Upper shell of a washing drone's body. Datum: aircraft centre in the arms' plane; x aft, y right, z up.
- Lower shell: meets it at z = 0. Outline 270 mm long, narrowing to 236 between |y| = 108 and 144. Foam strips stand in its edge.
- Four arms leave on the diagonals at z = 0, in 42 mm rubber sleeves to be gripped.
- Frame plate: top at z = 23, M4 nuts at (±47, ±112).
- Side covers: 2 mm skins, top at z = 37, reaching in to |y| = 156.5. M4 thumb screws at (0, ±164); 3 mm foam seal at |y| = 172.
- Canopy: 260 mm square, 4 mm rim, on foam at z = 39. M4 screws enter from the sides at x = -70 and 40, z = 48.
- Switch: 8 mm, at x = 135, y = 30, z = 11.
- Constant spray; no flight loads.
- 60 a year, with almost no tooling money.

This shell meets six neighbours, most of them through a seal. Sintered PA12 forms the grooves, bosses and ledges in one piece without a mould, and paint seals its surface.

- The skin is 2 mm thick. An inward flange, 2.5 mm high, closes on the lower shell's foam.
- The arm openings are 40.4 mm, so each 42 mm sleeve is squeezed by 0.8 mm all round.
- Inside the canopy's rim an upstand rises to z = 54, 13 mm above the squeezed foam. Water that passes the foam must climb it.
- The lips under the side covers have a groove that leaves the 3 mm seal 2.2 mm.
- The seats of the thumb screws and canopy screws are blind, with 1.5 mm of nylon behind the hole, so they can't leak.
- Four feet, 4 mm thick, stand on the frame plate. Their 6.5 mm holes take metal sleeves, which carry the screws' clamping force instead of the nylon.

The part in FreeCAD (millimetres):

```python
"""Deck."""

import math
import FreeCAD as App
import Part
from FreeCAD import Vector

ARM_ANGLES = (45, 135, 225, 315)
INSERT_HOLE = 5
INSERT_L = 6
PLATE_T = 2
PLATE_GAP = 42
ROOT_R = 62
ROOT_L = 50
GROMMET_D = 42
GROMMET_END = 213
HULL_L, HULL_W, HULL_TOP, HULL_BOTTOM, POD_L = 270, 500, 37, -77, 236
HULL_OUTLINE = ((HULL_L / 2, 108), (POD_L / 2, 144), (POD_L / 2, HULL_W / 2))  # the arms leave through the slanted shoulders
HULL_R, HULL_EDGE, WALL = 20, 18, 2
SEAM_Y = 156
SEAM_GAP = 0.5
LIP_L = 21
THUMB_Y, POD_SEAL_Y = SEAM_Y + 8, SEAM_Y + 16  # the thumb screws stay on the wet side of the seal
FOAM_SET, FOAM_PLAY = 2.2, 0.3  # the hull's seals are squeezed to this, in grooves that much wider each side
FLANGE_W = 9
FLANGE_HS = {1: 2.5, -1: 4}
FOOT_T = 4
LIMITER_D = 6.5
DECK_SCREW_X, DECK_SCREW_Y = 47, 112
SWITCH_Y = 30
SWITCH_Z = 11
SWITCH_D = 8
CANOPY_L = 260
CANOPY_W = 260
CANOPY_CORNER = 14
CANOPY_R = 8
PLINTH_Z, GASKET_T, GASKET_GAP, RIM_T, RIM_H = 39, 3, 2, 4, 14
CANOPY_Z = PLINTH_Z + GASKET_GAP
CANOPY_SCREW_XS, CANOPY_SCREW_Z = (-70, 40), 48  # uneven, so that the canopy and its compass go on one way only
X, Y, Z = Vector(1, 0, 0), Vector(0, 1, 0), Vector(0, 0, 1)
CORNERS = ((1, 1), (-1, 1), (-1, -1), (1, -1))


def boss(d, at, along, length):
    return Part.makeCylinder(d / 2, length, at, along)


def hole(shape, d, at, along, depth):
    return shape.cut(boss(d, at, along, depth))


def block(xs, ys, zs):
    sizes = [abs(b - a) for a, b in (xs, ys, zs)]
    return Part.makeBox(*sizes, Vector(min(xs), min(ys), min(zs)))


def both(half):
    return -half, half


def quartered(quarter, z):
    """An outline that is symmetric about both axes, from its corners (x, y, radius) in the first quadrant."""
    half = [*quarter, *[(-x, y, r) for x, y, r in reversed(quarter)]]
    corners = half + [(-x, -y, r) for x, y, r in half]
    points = [Vector(x, y, z) for x, y, r in corners]
    arcs = []
    for i, (x, y, radius) in enumerate(corners):
        corner = points[i]
        back = (points[i - 1] - corner).normalize()
        ahead = (points[(i + 1) % len(points)] - corner).normalize()
        angle = back.getAngle(ahead) / 2
        reach = radius / math.tan(angle)
        middle = corner + (back + ahead).normalize() * (radius / math.sin(angle) - radius)
        arcs.append((corner + back * reach, middle, corner + ahead * reach))
    edges = []
    for i, arc in enumerate(arcs):
        edges.append(Part.LineSegment(arcs[i - 1][2], arc[0]).toShape())
        edges.append(Part.Arc(*arc).toShape())
    return Part.Face(Part.Wire(edges))


def around(radius, angles):
    return [(radius * math.cos(math.radians(a)), radius * math.sin(math.radians(a))) for a in angles]


def pattern(x, y):
    return [(i * x, j * y) for i, j in CORNERS]


ROOT_X = ROOT_R + ROOT_L / 2
DECK_SCREWS = pattern(DECK_SCREW_X, DECK_SCREW_Y)


def hull(inset):
    """The wide lower body, smaller all round by inset."""
    (x1, y1), (x2, y2), (x3, y3) = HULL_OUTLINE
    shift = inset * math.tan(math.atan2(x1 - x2, y2 - y1) / 2)
    quarter = (
        (x1 - inset, y1 - shift, HULL_R - inset),
        (x2 - inset, y2 - shift, HULL_R + inset),  # the inner corner of the shoulder
        (x3 - inset, y3 - inset, HULL_R - inset),
    )
    body = quartered(quarter, HULL_BOTTOM + inset).extrude(Z * (HULL_TOP - HULL_BOTTOM - 2 * inset))
    rims = [e for e in body.Edges if e.BoundBox.ZLength < 1]
    return body.makeFillet(HULL_EDGE - inset, rims)


def hull_layer(outer, inner, ys, zs):
    return hull(outer).cut(hull(inner)).common(block(both(HULL_L), ys, zs))


def hull_half(side):
    """Deck (1) or belly (-1): the skin, its flange, the grooved lips that take the pod covers, and the blind seats of their thumb screws."""
    zs, flange, skin, lip = (0, side * HULL_L), (0, side * FLANGE_HS[side]), HULL_TOP if side > 0 else HULL_BOTTOM, WALL + SEAM_GAP
    groove, end = GASKET_T / 2 + FOAM_PLAY, SEAM_Y + LIP_L
    half = hull_layer(0, WALL, both(SEAM_Y), zs)
    half = half.fuse(hull_layer(WALL / 2, FLANGE_W, both(SEAM_Y), flange)).removeSplitter()
    for way in (1, -1):
        for layer in (
            hull_layer(WALL / 2, lip + WALL, (way * (SEAM_Y - 4), way * SEAM_Y), zs),
            hull_layer(lip, lip + WALL, (way * (SEAM_Y - 2), way * end), zs),
            hull_layer(lip, FLANGE_W, (way * (SEAM_Y - 2), way * end), flange),
            hull_layer(lip, 2 * WALL + FOAM_SET, (way * (POD_SEAL_Y - groove - WALL), way * end), zs),
        ):
            half = half.fuse(layer).removeSplitter()
        half = half.cut(hull_layer(0, WALL + FOAM_SET, (way * (POD_SEAL_Y - groove), way * (POD_SEAL_Y + groove)), zs))
        half = half.fuse(boss(11, Vector(0, way * THUMB_Y, skin - side * WALL), Z * -side, INSERT_L + 2.5)).removeSplitter()
        half = hole(half, INSERT_HOLE, Vector(0, way * THUMB_Y, skin), Z * -side, WALL + INSERT_L + 1)
    return half


def arm_ports(shape):
    for x, y in around(1, ARM_ANGLES):
        shape = hole(shape, GROMMET_D - 1.6, Vector(x * ROOT_X, y * ROOT_X, 0), Vector(x, y, 0), GROMMET_END - ROOT_X)
    return shape


def canopy_prism(inset, z0, z1):
    a, b, corner = CANOPY_L / 2 - inset, CANOPY_W / 2 - inset, CANOPY_CORNER - inset * (2 - math.sqrt(2))
    radius = CANOPY_R - inset
    return quartered(((a, b - corner, radius), (a - corner, b, radius)), z0).extrude(Z * (z1 - z0))


CANOPY_SCREWS = [(x, y) for x in CANOPY_SCREW_XS for y in both(CANOPY_W / 2)]

upstand, plate = RIM_T + SEAM_GAP, PLATE_GAP / 2 + PLATE_T
plinth = canopy_prism(0, HULL_TOP - HULL_EDGE, PLINTH_Z)
plinth = plinth.fuse(canopy_prism(upstand, PLINTH_Z, CANOPY_Z + RIM_H - 1)).removeSplitter()
plinth = plinth.cut(hull(WALL / 2))

part = hull_half(1).fuse(plinth).removeSplitter()
part = part.cut(canopy_prism(upstand + WALL, HULL_TOP - HULL_EDGE, 2 * CANOPY_Z))
for x, y in CANOPY_SCREWS:
    inward = Y * -math.copysign(1, y)
    seat = Vector(x, y, CANOPY_SCREW_Z) + inward * RIM_T
    part = part.fuse(boss(11, seat, inward, INSERT_L + 3)).removeSplitter()
    part = hole(part, INSERT_HOLE, seat, inward, INSERT_L + 1.5)
for x, y in DECK_SCREWS:  # feet that stand on the upper plate
    way, wall = math.copysign(1, y), CANOPY_W / 2 - upstand
    foot = block((x - 9, x + 9), (y - way * 7, way * (wall - 1)), (plate, plate + FOOT_T))
    foot = foot.fuse(block((x - 9, x + 9), (way * (wall - 5), way * (wall - 1)), (plate, PLINTH_Z))).removeSplitter()
    part = part.fuse(foot).removeSplitter()
    part = hole(part, LIMITER_D, Vector(x, y, plate), Z, FOOT_T)
part = hole(part, SWITCH_D + 0.4, Vector(HULL_L / 2, SWITCH_Y, SWITCH_Z), -X, 2 * WALL)
part = arm_ports(part)

result = part.removeSplitter()
Part.show(result)
```
